- A drone's wing panels slide together on a spar. 133 mm behind it, a pin on one panel enters this socket on the other and stops the wing from twisting.
- Datum: the socket's mouth, flush with the panel's end face; depth inward.
- Pin: 9.96 mm across, reaching 31.5 mm deep. The load on it is 1,350 N, up or down.
- The spar alone must set the panel's place fore and aft; allow 0.5 mm of error each way.
- A bought index plunger with an M8 x 1 thread screws in 5.6 mm from below, at 21 mm depth, and locks the pin.
- Mounting: a 22.2 mm hole through the end rib, which is 6 mm plywood, and at the wing's root also through an 8 mm aluminium arm right behind the rib, which takes the load; then a carbon tube of 14 mm bore that starts at 36 mm depth. Glue only.
- Rigged in the field, with dirt and rain.
- 160 a year.

The pin must be held up and down but free fore and aft. So the bore is an oblong, 10 mm high and 11 mm along the chord, 32 mm deep. A round bore would make pin and spar compete for position, and the panel could jam.

The body is turned from 6061-T6 bar: 22 mm across and 36 mm long, to fill the rib's hole and meet the tube. Behind it a 13.9 mm shank goes 20 mm into the tube, with 870 mm² for glue. The bore is drilled and reamed right through, then milled out to the oblong.

The plunger's M8 x 1 hole comes in across the narrow way of the bore, where the wall is 6 mm. That holds the 5.6 mm of thread. A chamfer at the mouth, 1 mm above and below and 0.5 mm at the oblong's ends, leads the pin in when the panel is pushed home by hand.

CAD program (CadQuery, mm):

```python
"""Wing socket. Its mouth is at z = 0; z runs inward, x down and y along the chord. Its bore is oblong along the chord, so that the pin takes the wing's torque and the spar alone sets its place."""

import cadquery as cq

BOND = 0.1  # glue line
REAR_TUBE = (16, 14)
SOCKET, WING_PIN, LOCK_FROM = (22, 36), (10, 32), 21
PIN_FLOAT = 0.5
PLUNGER = (8, 5)


def turned(*profile):
    """A solid of revolution about z from its profile (diameter, z)."""
    return (
        cq.Workplane("XZ")
        .polyline([(d / 2, z) for d, z in profile])
        .close()
        .revolve(360, (0, 0, 0), (0, 1, 0))
    )


def socket_blank():
    (d, long), shank = SOCKET, REAR_TUBE[1] - BOND
    return turned((WING_PIN[0] + 2, 0), (d - 1, 0), (d, 0.5), (d, long), (shank, long), (shank, long + 19.5), (shank - 1, long + 20), (WING_PIN[0], long + 20), (WING_PIN[0], 1))


pin_bore = cq.Workplane("XY").slot2D(2 * PIN_FLOAT + WING_PIN[0], WING_PIN[0], 90).extrude(WING_PIN[1])
plunger_hole = cq.Workplane("YZ", origin=(0, 0, LOCK_FROM)).circle(PLUNGER[0] / 2).extrude(SOCKET[0])  # M8 x 1

result = socket_blank().cut(pin_bore).cut(plunger_hole)
```
